- This flat panel closes one front corner of a small vehicle's hull and carries a headlamp housing behind it.
- Datum: floor, midway between the axles; x to the left, y to the rear, z up. The left panel's mid-plane has its corners at (718, −938, 856), (279, −1112, 876), (296, −1082, 770), (255, −1074, 662), (306, −1033, 565), (462, −1012, 743) and (736, −906, 743) mm.
- The first edge is free, under the deck's rim, and so is the fifth. The others meet hull panels of 2.28 mm 5052 aluminium. Two such panels are also welded to the rear face: the wheel arch's roof runs on from the sixth corner to (380, −1044, 743), and the hull's flank goes from there down to the fourth edge at (271, −1062, 632).
- Lamp housing: mouth 212 × 36 mm, centred at x 402, z 812, long side level. Its four M4 fixing points lie 80 mm to each side, 28 mm above and 38 mm below the centre.
- Brush, stones and rain; no structural load.
- 50 a year, half of them for the right side.

All seven corners lie in one plane, so the panel needs no bend. I laser cut it from 2.28 mm 5052-H32, which matches its neighbours at the welds and resists corrosion. The welded edges stand back so that adjoining sheets meet corner to corner, with a root gap of about 0.1 mm for the weld. Along the sixth edge the gap is about 0.5 mm, because the arch's roof stands further back to clear the panel's rear face; that seam wants filler rod.

The lamp opening is cut to the housing's mouth, 212 × 36 mm, with 2 mm corner radii. Four 4 mm holes take press-in studs, so the housing is fixed from behind and no screw head shows outside.

The tight place is the opening's lower inner corner, where only about 10 mm of sheet remains beside the weld. That strip carries no load, but it will move with heat, so the seam there wants short runs. Behind it, the housing's flange reaches 8 mm past the mouth's end and laps the seams at the third corner by about 3 mm. A weld root standing proud there would keep the flange from lying flat, so I have the seams dressed flush on the inside before the hull is painted: 35 mm up from that corner, 10 mm down, and 10 mm toward the vehicle's middle along the seam between the two neighbours that meet there, which takes in the bead close beside the flange as well.

With no folds and no countersinks, the same blank turned over serves the other side.

CAD program (CadQuery, mm):

```python
"""Cheek."""

import math
import cadquery as cq

SKIN = 2.28  # hull sheet, aluminium
SEAM = 0.05  # root gap of a welded seam, each side
FRONT_ROOF = 743
SIDE_X, BAND_Z, NOSE_BAND_Z = 718, 856, 876  # the deck's edge, and the seam under its band
CREASE_X, CREASE_Z = 741, 715
NOSE_X, NOSE_Y, CORNER_Y = 279, -1112, -942
CHEEK_LEAN, NOSE_LEAN = 0.22, 0.42  # set back for each mm down
BROW_X, BROW_Y, BROW_Z = 190, -1153, 850  # front edge of the ledge over the window
KNEE_Z, CHEEK_X = 565, 462
POD_FOOT_Z, POD_X, POD_Z = 662, 296, 770  # where the window's pod runs out into the cheek
LAMP_X, LAMP_Z, LAMP_L, LAMP_H, LAMP_STUDS = 402, 812, 212, 36, [(x, y) for x in (-80, 80) for y in (-38, 28)]


def side(y, z):
    """A point on the left side, above its crease."""
    return cq.Vector(CREASE_X + (SIDE_X - CREASE_X) * (z - CREASE_Z) / (BAND_Z - CREASE_Z), y, z)


def cheek(x, z):
    return cq.Vector(x, NOSE_Y + (x - NOSE_X) * (CORNER_Y - NOSE_Y) / (SIDE_X - NOSE_X) + CHEEK_LEAN * (NOSE_BAND_Z - z), z)


def nose(x, z):
    return cq.Vector(x, BROW_Y + NOSE_LEAN * (BROW_Z - z), z)


def nose_crease(z):
    """Where the nose plate meets the cheek."""
    return nose((nose(0, z).y - cheek(0, z).y) / (cheek(1, z).y - cheek(0, z).y), z)


def setback(a, b, u, beyond):
    """How far the edge a-b stands back along u to meet, corner to corner, the sheet that runs from it to a point beyond."""
    way = (b - a).normalized()
    v = (beyond - a) - way * (beyond - a).dot(way)
    return SKIN / 2 * math.tan((math.pi - u.getAngle(v)) / 2) + SEAM


BROW, LEDGE, POD = nose(BROW_X, BROW_Z), cheek(NOSE_X, NOSE_BAND_Z), cheek(POD_X, POD_Z)
CORNER, CORNER_FOOT = cheek(SIDE_X, BAND_Z), cheek(side(0, FRONT_ROOF).x, FRONT_ROOF)

# each corner of the cheek, and a point on the sheet welded to the edge that starts there
OUTLINE = [
    (CORNER, None),
    (LEDGE, BROW),  # upper gusset
    (POD, BROW),  # lower gusset
    (nose_crease(POD_FOOT_Z), nose(0, KNEE_Z)),  # nose
    (nose_crease(KNEE_Z), None),
    (cheek(CHEEK_X, FRONT_ROOF), side(0, FRONT_ROOF)),  # front roof
    (CORNER_FOOT, side(0, FRONT_ROOF)),  # upper side
]

# the middle of the sheet, facing out, with its origin at the lamp
MIDDLE = cq.Plane(
    origin=cheek(LAMP_X, LAMP_Z),
    xDir=cheek(1, 0) - cheek(0, 0),
    normal=(LEDGE - CORNER).cross(POD - LEDGE),
)

lines = []
for (a, beyond), (b, _) in zip(OUTLINE, OUTLINE[1:] + OUTLINE[:1]):
    u = MIDDLE.zDir.cross(b - a).normalized()
    back = setback(a, b, u, beyond) if beyond else 0
    lines.append((a + u * back, (b - a).normalized(), u))
corners = [p + d * ((q - p).dot(u) / d.dot(u)) for (p, d, _), (q, _, u) in zip(lines[-1:] + lines[:-1], lines)]

openings = (
    cq.Sketch()
    .rect(LAMP_L, LAMP_H)
    .vertices()
    .fillet(2)
    .reset()
    .push(LAMP_STUDS)
    .circle(2)
    .reset()
)

plate = (
    cq.Workplane(MIDDLE)
    .workplane(offset=-SKIN / 2)
    .polyline([MIDDLE.toLocalCoords(p).toTuple()[:2] for p in corners])
    .close()
    .extrude(SKIN)
    .cut(cq.Workplane(MIDDLE).workplane(offset=-SKIN).placeSketch(openings).extrude(2 * SKIN))
)

result = plate
```
